- Keeps dirt thrown up by a wheel out of a driverless carrier's body.
- Datum: the axle line, 49.5 mm above the base plate; depth outward from the ends of two frame walls.
- The frame walls are 12.7 mm thick, with their middles 72.35 mm before and behind the axle. They run from the base plate up to 163 mm above the axle. Each end has two M4 threads in the middle of its thickness, 11.5 mm below and 68.5 mm above the axle.
- Wheel: 203 mm in diameter, between 6 and 118 mm out. It tilts 2° each way about a lengthwise axis at axle height, 178 mm inboard of the wall ends.
- A bearing housing 60 mm in diameter passes in to the wheel and tilts with it.
- The body's side cover lies 120.8 mm out and ends 19 mm above the base plate. Below it, the bumper's steel bar lies 122.5 mm out. The base plate is cut away for 98 mm before and behind the axle.
- No load but dirt and air. 160 a year.

Only dirt touches this part, so 1.21 mm 5052-H32 is enough. It is laser-cut flat, and two sides and a roof fold out from one back wall. A slit 3 mm wide along each side of the roof lets the bends run without a welded seam.

The wheel tilts but doesn't move lengthwise, so the sides can stand close: 212 mm outside leaves 3.3 mm to the tread at each end and puts the sides on the base plate beyond its cut-out. The roof needs more. At 2° the wheel's outer edge rises 10 mm, so the roof's underside lies 13 mm over the level wheel.

The housing's hole is an upright slot, 78 × 64 mm. At the back wall the housing moves 178 × sin 2° = 6 mm up or down, and the slot gives it 9.

The arch is 119 mm deep and ends 1.8 mm short of the side cover, which closes it but for that gap. Below the cover it ends 3.5 mm short of the bumper's bar. Four 4.5 mm holes take M4 screws into the ends of the frame walls.

The sheet alone would still let dirt in: through the slot, which is open by 9 mm above and below the level housing and by 15 mm on one side at full tilt, through the slits beside the roof, and past the cover and the bar. Foam and sealant close all of these.

A ring of soft foam, 60 mm inside, 94 mm outside and 12 mm thick, is glued round the housing behind the back wall before the arch goes on. At full tilt it still overlaps the slot's end by 2 mm. Its rim then leans 47 × sin 2° = 1.6 mm away from the wall, so the ring is set to be pressed 3 mm against it. The base plate squeezes its lower rim by up to 4 mm, which soft foam takes.

Sealant fills the slits. Foam tape, 3 mm thick and 15 mm wide, closes the gaps at the cover and the bar. Along the cover it is stuck to the outside of the sides and roof and stands 3 mm past their edges, and the cover presses it to 1.8 mm. It isn't on the cover, because that slides lengthwise as it goes on and would drag the tape over the edges. On the lowest 19 mm the tape is stuck inside the sides, since a lug of the bar lies 1 mm outside one of them. There it stands 5 mm past the edges, and the bar presses it to 3.5 mm.

The part in OpenSCAD (millimetres):

```openscad
// Wheel arch. Shuts a wheel off from the inside of the body. z is the height above the floor,
// with the base plate's top at 52 and the axle at 101.5; y runs outward from the ends of the
// frame walls.

$fn = 96;

THIN = 1.21;
THIN_R = 1.6;
CLEAR_4 = 4.5;
BASE_TOP = 52;
SEAM = 0.5;
ARCH_L = 212;
ARCH_DEEP = 119;
ARCH_TOP = 217.5;
ARCH_SLOT = [78, 64];
ARCH_SCREW_Z = [90, 170];
WHEEL_R = 101.5;
FRAME_T = 12.7;
AXLE_BAY = 132;

fold = THIN + THIN_R + SEAM;  // leaves a slit on each side of the roof, for sealant
eps = 0.01;

// A rectangle from the origin, with only the corner at the origin rounded.
module round_corner(size, r) {
    hull() {
        translate([r, r]) circle(r);
        translate([size.x - 1, 0]) square([1, size.y]);
        translate([0, size.y - 1]) square([size.x, 1]);
    }
}

// The section of a sheet with one bend, its outer faces on the x and y axes.
module folded(size, thickness, radius) {
    difference() {
        round_corner(size, radius + thickness);
        translate([thickness, thickness]) round_corner(size, radius);
    }
}

// Back wall and sides; the two halves overlap in the middle.
module walls() {
    translate([0, 0, BASE_TOP])
        linear_extrude(ARCH_TOP - fold - BASE_TOP)
            for (side = [0, 1])
                mirror([side, 0])
                    translate([-ARCH_L / 2, 0])
                        folded([ARCH_L / 2 + 1, ARCH_DEEP], THIN, THIN_R);
}

// Roof, bent down into the back wall as far as the axle.
module roof() {
    rotate([90, 0, 90])
        linear_extrude(ARCH_L - 2 * fold, center = true)
            translate([0, ARCH_TOP])
                mirror([0, 1])
                    folded([ARCH_DEEP, ARCH_TOP - WHEEL_R], THIN, THIN_R);
}

// the bearing housing swings in it, with a foam ring that shuts it from behind
module axle_slot() {
    translate([0, 0, WHEEL_R])
        rotate([90, 0, 0])
            linear_extrude(4 * THIN, center = true)
                hull()
                    for (way = [-1, 1])
                        translate([0, way * (ARCH_SLOT[0] - ARCH_SLOT[1]) / 2])
                            circle(d = ARCH_SLOT[1]);
}

module wall_holes(diameter) {
    for (way = [-1, 1], z = ARCH_SCREW_Z)
        translate([way * (AXLE_BAY + FRAME_T) / 2, -eps, z])
            rotate([-90, 0, 0])
                cylinder(h = 2 * THIN + eps, d = diameter);
}

difference() {
    union() {
        walls();
        roof();
    }
    axle_slot();
    wall_holes(CLEAR_4);
}
```
